When the thumb presses a pipette's plunger, this part must give a firm first stop, then yield by 3 mm and stop dead. It slides in a vertical bore that widens downward from Ø10.0 to Ø10.2; heights count from the axis of a Ø2.8 cross pin, which reaches 1.2 mm into the bore from the front, stands 0.4 mm to one side and can be adjusted up or down by 0.35 mm. A Ø3 rod with a Ø6 shoulder passes through and must be stopped at +10.1, while a Ø7.2 spring standing on a fixed seat at −6.0 pushes the part up from +8.2 with 9.4 N against the pin; the seat takes the final 40 N, and 20,000 are made yearly.

The part is a cup turned upside down over the spring, moulded in POM because it slides dry and holds its size.

A slot 3.3 mm wide takes the cross pin. Its round lower end cradles the pin from below, so the spring lifts the cup to a height that the pin alone decides. Above the pin the slot leaves 3.9 mm, enough for 3 mm of travel and 0.35 of adjustment. It is set 0.4 mm aside, as the pin is.

The rod's shoulder lands on a ridge 1.8 mm wide. The surrounding top lies 0.3 mm lower, so the ridge alone sets the stop. At 40 N the ridge carries 40 / 4.4 = 9 MPa.

The skirt ends 3.0 mm above the seat and takes the hard stop all round. The outside follows the bore's taper with 0.08 mm of clearance a side.

The part in OpenSCAD (millimetres):

```openscad
// Stop sleeve. Its z = 0 is the ridge's top, 10.1 above the cross pin's axis, and its front faces -y;
// the constants in _Z count from the pipette's lower end, without the tip.

$fn = 96;
eps = 0.01;

PITCH = 1.25;
PER_TURN = 100;
// volumes in microlitres; the end stops of the screw that sets the volume lie SPARE beyond the range, for tolerances and calibration
LEAST = 200;
SETTING = 1000;
MOST = 1250;
SPARE = 40;
STROKE = SETTING / PER_TURN * PITCH;
RISE = (MOST + SPARE - SETTING) / PER_TURN * PITCH;
FALL = (SETTING - LEAST + SPARE) / PER_TURN * PITCH;
BLOW_OUT = 3;
ROOM_TAPER = 0.52;
PORT_Z = 139.8;
ROD_D = 3;
SHOULDER_D = 6;
SHOULDER_H = 1.5;
HIGH_SHELF_Z = 170.5;
SEAT_Z = 132.3;
SEAT_FLOOR = 1.5;
NUT_H = 6.5;
STOP_RING_D = 9;
SPIGOT_H = 3;
SCREW_L = FALL + NUT_H + RISE + SPIGOT_H;
NUT_TOP_Z = HIGH_SHELF_Z + NUT_H;
SHOULDER_Z = NUT_TOP_Z + FALL - SCREW_L;
STOP_Z = SHOULDER_Z - SHOULDER_H - STROKE;
STOP_FLANGE = 1.9;
SKIRT_Z = SEAT_Z + SEAT_FLOOR + BLOW_OUT;
THROW = 0.4;
ECCENTRIC_PIN_D = 2.8;

top = -0.3;
skirt = SKIRT_Z - STOP_Z;

function column_r(z) = STOP_RING_D / 2 + 0.3 + (HIGH_SHELF_Z - z) * tan(ROOM_TAPER);

// for the blow-out spring and the rod
module stop_room() {
    r = ROD_D / 2 + 0.3;
    rotate_extrude()
        polygon([
            [0, skirt - eps], [3.85, skirt - eps], [3.85, skirt],
            [3.73, -STOP_FLANGE], [r, -STOP_FLANGE], [r, eps], [0, eps]
        ]);
}

// its round lower end cradles the cross pin
module stop_slot(depth) {
    width = ECCENTRIC_PIN_D + 0.5;
    length = BLOW_OUT + THROW;
    translate([THROW, 0, PORT_Z - STOP_Z + (width - ECCENTRIC_PIN_D + length) / 2])
        rotate([90, 0, 0])
            linear_extrude(depth)
                hull()
                    for (y = [-length / 2, length / 2])
                        translate([0, y]) circle(d = width);
}

difference() {
    union() {
        translate([0, 0, skirt])
            cylinder(h = top - skirt, r1 = column_r(SKIRT_Z) - 0.08, r2 = column_r(STOP_Z) - 0.08);
        translate([-(SHOULDER_D + 0.6) / 2, -1.8 / 2, -1])
            cube([SHOULDER_D + 0.6, 1.8, 1]);
    }
    stop_room();
    stop_slot(6);
}
```
